A welding torch must tip when it is knocked and then return to exactly the same place. This plate carries the torch, whose insulating tube of 30 mm is pressed into it. Measured along the axis from the centres of three fixed 6 mm balls, which sit 23.5 from the axis at 120° steps: a 390 N spring, 40 in outside diameter, pushes the plate forward against the balls from 9 behind, with two switch plungers standing 0.2 behind it. The surrounding cap has a 54.6 bore up to 1 behind the ball centres and a 38 bore ahead of that. A 4 mm pin, midway between two of the balls, points inward from the cap to 24 from the axis, 6.5 behind the balls, to stop the lifted plate turning. The plate tips by 5°. 1,200 a year, near welding spatter.

Three balls in three radial vees fix all six freedoms without play, so the torch can only settle one way. The vees are 90°, 2.7 deep, and milled into the front of a 54 flange.

Each ball carries 130 N, or 92 N on each flank. On a 6 mm ball that is about 3,000 MPa of contact pressure, which would dent soft steel and shift the torch. Hence 16MnCr5, turned from tube, case-hardened after milling, with the bore ground afterwards.

The flange is 7.5 thick. Its rim tapers from 54 to 52.4 towards the back, so that it can tip inside the 54.6 bore. A 36 hub runs forward through the 38 bore and gives the pressed tube a long grip. The slot round the pin is 4.8 wide: 0.4 of play each side leaves the locating to the vees, yet keeps them under the balls while the plate is lifted.

The part in build123d (millimetres):

```python
"""Sensor plate. Its axis is z and forward is +z; the ball centres lie at z = 144, and the pin on +x."""

import math
from collections import namedtuple
from build123d import *

Cut = namedtuple("Cut", "kind way level spots size depth above cored", defaults=(0, 0, 0))
Turned = namedtuple("Turned", "outside inside", defaults=((),))  # rows of (diameter, from, to[, diameter at "to"])
CENTRE = [(0, 0)]


def sense(way):
    return 1 if way[0] == "+" else -1


def polar(radius, angle, centre=(0, 0)):
    return centre[0] + radius * math.cos(math.radians(angle)), centre[1] + radius * math.sin(math.radians(angle))


LEAD_IN = 0.5
NIP = 0.2  # what cuts a vee reaches this far above the face
REAMED = 0.1  # a side
FINE = 1  # pitch of fine threads
DOWEL = (4, 10)
RUN_OUT = 2.5  # pitches drilled beyond a thread
PITCH = {3: 0.5, 4: 0.7, 5: 0.8, 6: 1, 8: 1.25, 10: 1.5, 12: 1.75, 16: 2}
TAP_DRILL = {3: 2.5, 4: 3.3, 5: 4.2, 6: 5, 8: 6.8, 10: 8.5, 12: 10.2, 16: 14}
DRAIN_PLUG, DRAIN_THREAD = (10, 8, 5), 11  # DIN 906 M10 x 1: thread, length, key; its taper is left off
HOLDER_X = 135
HOLDER_SPIGOT = 30
HUB_X = 168
BALL_D, BALL_R, BALL_X, BALL_ANGLES, VEE_X = 6, 23.5, 144, (60, 180, 300), 142.5
SENSOR_PLATE = Turned(((52.4, HOLDER_X, 141.5, 54), (54, 141.5, VEE_X), (36, VEE_X, HUB_X)), ((HOLDER_SPIGOT, HOLDER_X, HUB_X),))
KEY_R = 24
KEY_PLAY = 0.4
SENSOR_PLATE_CUTS = {
    "vees": Cut("vee", "+Z", VEE_X, [(*polar(BALL_R - 2, angle), angle) for angle in BALL_ANGLES], 9, VEE_X - BALL_X + BALL_D / math.sqrt(2)),
    "keyway": Cut("pocket", "-Z", HOLDER_X, CENTRE, [(r, 0, DOWEL[0] / 2 + KEY_PLAY) for r in (KEY_R, KEY_R + 6)], VEE_X - HOLDER_X + 0.5),
}
WAYS = {"+X": (1, 0, 0), "-X": (-1, 0, 0), "+Y": (0, 1, 0), "-Y": (0, -1, 0), "+Z": (0, 0, 1), "-Z": (0, 0, -1)}


def across(axis, level):
    return {"X": Plane.YZ.offset(level), "Y": Plane.XZ.offset(-level), "Z": Plane.XY.offset(level)}[axis[-1]]


def point(axis, level, spot=(0, 0)):
    place = list(spot)
    place.insert("XYZ".index(axis[-1]), level)
    return tuple(place)


def put(way, level, spot=(0, 0), spin=0):
    """Stands a piece's z axis on a face."""
    return Location(Plane(point(way, level, spot), (0, 1, 0) if way[1] == "X" else (1, 0, 0), WAYS[way])) * Rot(0, 0, spin)


def arcs(circles):
    """An outline is a band drawn anticlockwise round circles (u, v, radius). Gives the start, middle and end of its arc on each."""
    normals = [math.degrees(math.atan2(b[1] - a[1], b[0] - a[0]) - math.acos((a[2] - b[2]) / math.dist(a[:2], b[:2]))) for a, b in zip(circles, circles[1:] + circles[:1])]
    for (u, v, r), first, last in zip(circles, normals[-1:] + normals[:-1], normals):
        turn = (last - first) % 360 if r > 0 else -((first - last) % 360)
        yield [polar(r, first + share * turn, (u, v)) for share in (0, 0.5, 1)]


def outline(circles):
    if len(circles) == 1:
        return Face(Wire.make_circle(circles[0][2], Plane((*circles[0][:2], 0))))
    bends = list(arcs(circles))
    return Face(Wire([edge for bend, after in zip(bends, bends[1:] + bends[:1]) for edge in (Edge.make_three_point_arc(*bend), Edge.make_line(bend[2], after[0]))]))


def prism(axis, start, end, circles, mode=Mode.ADD):
    return extrude(across(axis, start) * outline(circles), end - start, dir=WAYS["+" + axis[-1]], mode=mode)


def contour(rows, side, lead=LEAD_IN):
    """Points (radius, z) along turned steps, outside (1) or inside (-1), with a lead-in on each edge that stands out."""
    ends = [((row[0] / 2, row[1]), (row[-1 if len(row) > 3 else 0] / 2, row[2])) for row in rows]
    line = []
    for k, (first, last) in enumerate(ends):
        for (r, z), other, way in ((first, k - 1, 1), (last, k + 1, -1)):
            inner = 0 <= other < len(rows)
            step = side * (r - ends[other][way > 0][0]) if inner else math.inf
            grooved = 0 < other < len(rows) - 1 and rows[other - 1][0] == rows[other + 1][0] and side * (rows[other][0] - rows[k][0]) < 0 and side > 0
            c = min(lead, step, (last[1] - first[1]) / 3) if first[0] == last[0] and not grooved else 0
            line += [(r - side * c, z), (r, z + way * c)][::way] if c > 0 else [(r, z)]
    return [p for p, before in zip(line, [None] + line) if not before or math.dist(p, before) > 1e-6]


def lead_of(turned):
    """Thin tubes and small pins take a smaller lead-in."""
    walls = [(turned.outside[k][0] - (turned.inside[k][0] if turned.inside else 0)) / 2 for k in (0, -1)]
    return LEAD_IN if min(walls) > 3 else 0.3


def half_section(turned):
    outer = contour(turned.outside, 1, lead_of(turned))
    inner = contour(turned.inside, -1, lead_of(turned)) if turned.inside else [(0, outer[0][1]), (0, outer[-1][1])]
    return Plane.XZ * Face(Wire.make_polygon(outer + inner[::-1]))


def cutter(cut):
    """Half the section of what a round cut takes away, with the face at z = 0."""
    r = cut.size / 2
    if cut.kind == "thread":
        core, drilled = TAP_DRILL[cut.size] / 2, cut.depth + RUN_OUT * PITCH[cut.size]
        line = [(r, cut.above), (r, -cut.depth), (core, -cut.depth), (core, -drilled), (0, -drilled - core * math.tan(math.radians(20)))]
    elif cut.kind == "drain":
        mouth, core, drilled, cone = DRAIN_PLUG[0] / 2, (DRAIN_PLUG[0] - FINE) / 2, DRAIN_THREAD + RUN_OUT * FINE, math.tan(math.radians(20))
        step = [(core, -drilled), (r, -drilled - (core - r) * cone)] if r < core else []
        line = [(mouth, 2), (mouth, -DRAIN_THREAD), (core, -DRAIN_THREAD), *step, (r, -cut.depth), (0, -cut.depth - r * cone)]
    elif cut.kind == "dowel":
        line = [(r, 0), (r, -cut.depth), (r - REAMED, -cut.depth), (r - REAMED, -cut.depth - 1)]
    elif cut.kind == "socket":
        line = [(r, 0), (r, LEAD_IN - cut.depth), (r - REAMED, LEAD_IN - cut.depth), (r - REAMED, -cut.depth)]
    elif cut.kind == "seat":
        line = [(r + LEAD_IN, 0), (r, -LEAD_IN), (r, -cut.depth)]
    else:
        line = [(r, cut.above and cut.above + 0.5), (r, -cut.depth)]
    return Plane.XZ * Face(Wire.make_polygon([(0, line[0][1]), *line] + [(0, line[-1][1])] * (line[-1][0] > 0)))


def vee(length, depth):
    """What a 90 degree point takes away along x, with the face at z = 0."""
    half = [(0, 0, -depth), (0, depth + NIP, NIP), (0, 0, NIP)]
    with BuildPart() as groove:
        extrude(Face(Wire.make_polygon([*half[:2], (0, -depth - NIP, NIP)])), length, dir=(1, 0, 0))
        with Locations(Location(), Pos(length, 0) * Rot(0, 0, 180)):
            add(Solid.revolve(Face(Wire.make_polygon(half)), 180, Axis.Z))
    return groove.part


def machine(cuts):
    """Cuts faces, pockets, keyways, vees, bores, holes and threads into the piece that is being built."""
    for cut in cuts.values():
        if cut.kind in ("face", "pocket", "keyway"):
            top, floor = cut.level + sense(cut.way) * (cut.above and cut.above + 0.5), cut.level - sense(cut.way) * cut.depth
            for du, dv in cut.spots:
                prism(cut.way, floor, top, [(u + du, v + dv, r) for u, v, r in cut.size], Mode.SUBTRACT)
        elif cut.kind == "vee":
            tool = vee(cut.size, cut.depth)
            with Locations(*[Plane(point(cut.way, cut.level, start), point(cut.way, 0, polar(1, angle)), WAYS[cut.way]) for *start, angle in cut.spots]):
                add(tool, mode=Mode.SUBTRACT)
        else:
            tool = Solid.revolve(cutter(cut), 360, Axis.Z)
            with Locations(*[put(cut.way, cut.level, spot) for spot in cut.spots]):
                add(tool, mode=Mode.SUBTRACT)


turned = SENSOR_PLATE
cuts = SENSOR_PLATE_CUTS

with BuildPart() as piece:
    revolve(half_section(turned), Axis.Z)
    machine(cuts or {})

result = piece.part
```
